- Guides eight motor leads out of a potted winding and keeps a pull on them away from their solder joints.
- The leads are 1.4 mm across, in two touching rows of four.
- It stands on a circuit board, the datum. Resin later rises 0.6 mm above the board and also fills the space round the leads.
- A metal cover lies from 1.0 to 3.5 mm above the board. Its notch is 8 mm wide, open toward the rim; its closed end lies 2.6 mm inward of the leads' centre.
- The cover must slide off past the leads. Nothing may stand beyond its outer face.
- Insulating, for vacuum and −50 to +70 °C.
- Yearly need: ten.

A sharp metal notch beside eight leads calls for an insulating sleeve that cannot pull out. It is milled from phenolic laminate sheet in one set-up.

The window is 2.9 × 5.7 mm, which leaves the 2.8 × 5.6 mm bundle 0.1 mm each way. Its 0.8 mm corners still clear the round leads. The body round it is 4.8 × 7.6 mm, so 0.95 mm of wall separates leads and metal, with 0.2 mm of play to the notch.

At the board the bush widens to a collar of 6.4 × 9.2 mm, 0.8 mm thick. It reaches 0.6 mm under the cover on each side of the notch and at its closed end. The cover thus stops an outward pull, while resin holds three quarters of the collar's thickness. Collar and body together are 3.5 mm high and end flush with the cover.

The part in CadQuery (millimetres):

```python
"""Lead bush, drawn with its board side up: the board's face is at z = 0.8, the step from collar to body at z = 0, the outer end at z = -2.7.
CHEEK_H, BOARD_TOP and REAR_SHIELD_Z (the cover's outer face) are distances from the end of the motor's iron, 5.7 mm behind the board's face."""

import cadquery as cq

CHEEK_H = 4.9
REAR_SHIELD_Z = 9.2
BOARD_T = 0.8
BUSH_WINDOW, BUSH_BODY, BUSH_COLLAR = (2.9, 5.7, 0.8), (4.8, 7.6, 1.55), (6.4, 9.2, 2.35)  # radial, across, corner
BUSH_COLLAR_T = 0.8  # under the metal cover, which stops it when the leads are pulled
BOARD_TOP = CHEEK_H + BOARD_T
BUSH_BODY_L = REAR_SHIELD_Z - BOARD_TOP - BUSH_COLLAR_T


def rounded_block(size, height):
    """Block on z = 0 with rounded upright edges; a negative height goes down."""
    x, y, corner = size
    return cq.Workplane("XY").rect(x, y).extrude(height).edges("|Z").fillet(corner)


collar = rounded_block(BUSH_COLLAR, BUSH_COLLAR_T)
body = rounded_block(BUSH_BODY, -BUSH_BODY_L)
window = rounded_block(BUSH_WINDOW, BUSH_BODY_L + BUSH_COLLAR_T).translate((0, 0, -BUSH_BODY_L))

result = collar.union(body).cut(window)
```
